Job: limit a mirror motor's swing to ±20°, back the bearing spring and locate a circuit board. Depths are from the steel body's rear face.

- Body: bore Ø9.01, outside Ø16.46. A slot 5 wide and 2.3 deep, with 0.5 radii along its floor, runs right across. At 45° to it, one side only has a 3 wide lead window, just as deep; beyond 5.2 mm from the axis, resin and leads fill it.
- Stop pin: slotted spring pin, Ø1.5 × 6, centred at depth 2, through a Ø3.1 shaft. At mid swing it lies along the slot, with its ends 3.3 and 2.7 mm from the axis. Seen from the rear, the lead window is 45° anticlockwise from the long end. Peak torque is 16 mN·m, and the mirror works within ±10°.
- A rotor built in half a turn out must be caught.
- Wave spring: Ø8.8 × Ø7.2, 1.5 N, seated at depth 2.6.
- Board: 1.2 thick, flat on the rear face, with two Ø1.3 holes along the slot, 6.8 from the axis.
- All must stay in place with the cover off.
- 5,000 a year.

One moulding can do all three jobs, and glass-filled PA6 is tough, which suits a pin that strikes it, though that blow is still to be tested; the steady force is only about 16/2.2 = 7 N, even if one end of the pin takes it all.

A Ø8.85 spigot, 2.5 mm high, fills the bore and gives the spring its rim. Two lugs, 4.85 wide, sit on the slot's floor and keep the block from turning. Its rear face stays 0.1 mm clear of the board.

The window's flanks lie flat against a Ø1.5 pin at 20° each way. A spring pin's free ends can open to Ø1.8, though, and the short one then stops up to 0.15/2.7 rad = 3° early, still well outside the ±10° in use. The window's ends give the pin 0.2 mm, so they are unequal too: the long end of a reversed pin will not enter the short side. A pin may be 0.25 mm over length, so the excess must be shared between both ends when it is pressed in. A small round key in the lead window stops the block itself from going in reversed.

Three crush ribs, 0.045 mm proud of the bore, hold the block against the spring. Two hexagonal pegs, 1.39 mm across corners, grip the board's Ø1.3 holes.

The part in OpenSCAD (millimetres):

```openscad
// Stop block. Origin: the middle of the face toward the board, 0.1 inside the body's rear face; z runs into the body, and the lugs lie along x. The stop pin meets the flanks of its window, and its rim backs the wave spring.

$fn = 96;
eps = 0.01;

SWING = 20;  // to each stop; the mirror works within half of it
BODY_D = 16.5;  // the steel body's nominal outside
SLIDE_PLAY = 0.04;  // of turned fits
MOULD_PLAY = 0.15;  // of moulded fits
EDGE = 0.15;
BEARING_D = 9;
SEAT_PLAY = 0.01;  // of the bearing in the body's bore, which the block shares
BORE_D = BEARING_D + SEAT_PLAY;
SHELL_D = BODY_D - SLIDE_PLAY;
SLOT_W = 5;
SLOT_DEPTH = 2.3;
SLOT_R = 0.5;
SLOT_ANGLE = 45;
PIN_SEAT_D = 3.1;
STOP_PIN_D = 1.5;
STOP_PIN_L = 6;
STOP_PIN_OFFSET = 0.3;  // toward +x: the stop block won't go over a rotor that is half a turn out
BLOCK_D = BEARING_D - MOULD_PLAY;
BLOCK_H = 2.5;
BLOCK_CLEAR = 0.1;  // its lugs seat on the slot's floor, clear of the board
BLOCK_BORE = PIN_SEAT_D + 0.4;  // room for the shaft
BLOCK_REACH = STOP_PIN_L / 2 + 0.2;  // room for the stop pin
BLOCK_KEY_D = 1.6;  // enters the lead window, so the block fits one way only
BLOCK_KEY_R = 4.2;
CRUSH = 0.045;  // three ribs grip the bore, and hold the spring while the cover is off
CRUSH_H = 1.5;
CRUSH_ARC = 8;
CRUSH_HEADINGS = [50, 130, 270];
PEG_HOLE = 1.3;  // locate the board
PEG_L = 0.7;
PEG_R = 6.8;
HEX_PEG_D = PEG_HOLE + 2 * CRUSH;
LUG_W = SLOT_W - MOULD_PLAY;
LUG_H = SLOT_DEPTH - BLOCK_CLEAR;

waist = STOP_PIN_D / 2 / cos(SWING);
peg = BLOCK_CLEAR + PEG_L;
root = BLOCK_D / 2 - EDGE;
crest = BORE_D / 2 + CRUSH;

module lugs() {
    intersection() {
        rotate([90, 0, 90])
            linear_extrude(2 * BODY_D, center = true)
                hull() {
                    translate([-LUG_W / 2, 0])
                        square([LUG_W, LUG_H - SLOT_R]);
                    for (side = [1, -1])
                        translate([side * (LUG_W / 2 - SLOT_R), LUG_H - SLOT_R])
                            circle(SLOT_R);
                }
        cylinder(h = BLOCK_H, d = SHELL_D - MOULD_PLAY);
    }
}

module core() {
    rotate_extrude()
        polygon([
            [0, 0],
            [BLOCK_D / 2, 0],
            [BLOCK_D / 2, BLOCK_H - EDGE],
            [root, BLOCK_H],
            [0, BLOCK_H]
        ]);
}

module key() {
    rotate([0, 0, -SLOT_ANGLE])
        translate([BLOCK_KEY_R, 0, 0])
            cylinder(h = LUG_H - SLOT_R, d = BLOCK_KEY_D);
}

module crush_ribs() {
    for (heading = CRUSH_HEADINGS)
        rotate([0, 0, heading - CRUSH_ARC / 2])
            rotate_extrude(angle = CRUSH_ARC)
                polygon([[root, 0], [crest, 0], [crest, CRUSH_H], [root, BLOCK_H - EDGE]]);
}

// The stop pin's swing to each side, and the shaft's bore.
module window() {
    for (side = [1, -1]) {
        reach = norm([BLOCK_REACH + side * STOP_PIN_OFFSET, STOP_PIN_D / 2]);
        flank = waist + reach * tan(SWING);
        intersection() {
            circle(reach);
            polygon([[0, waist], [side * reach, flank], [side * reach, -flank], [0, -waist]]);
        }
    }
    circle(d = BLOCK_BORE);
}

module hex_peg() {
    translate([0, 0, -peg])
        cylinder(h = EDGE, r1 = HEX_PEG_D / 2 - EDGE / cos(30), r2 = HEX_PEG_D / 2, $fn = 6);
    translate([0, 0, EDGE - peg])
        cylinder(h = peg - EDGE + eps, d = HEX_PEG_D, $fn = 6);
}

difference() {
    union() {
        lugs();
        core();
        key();
        crush_ribs();
    }
    translate([0, 0, -eps])
        linear_extrude(BLOCK_H + 2 * eps)
            window();
}
for (side = [1, -1])
    translate([side * PEG_R, 0, 0])
        hex_peg();
```
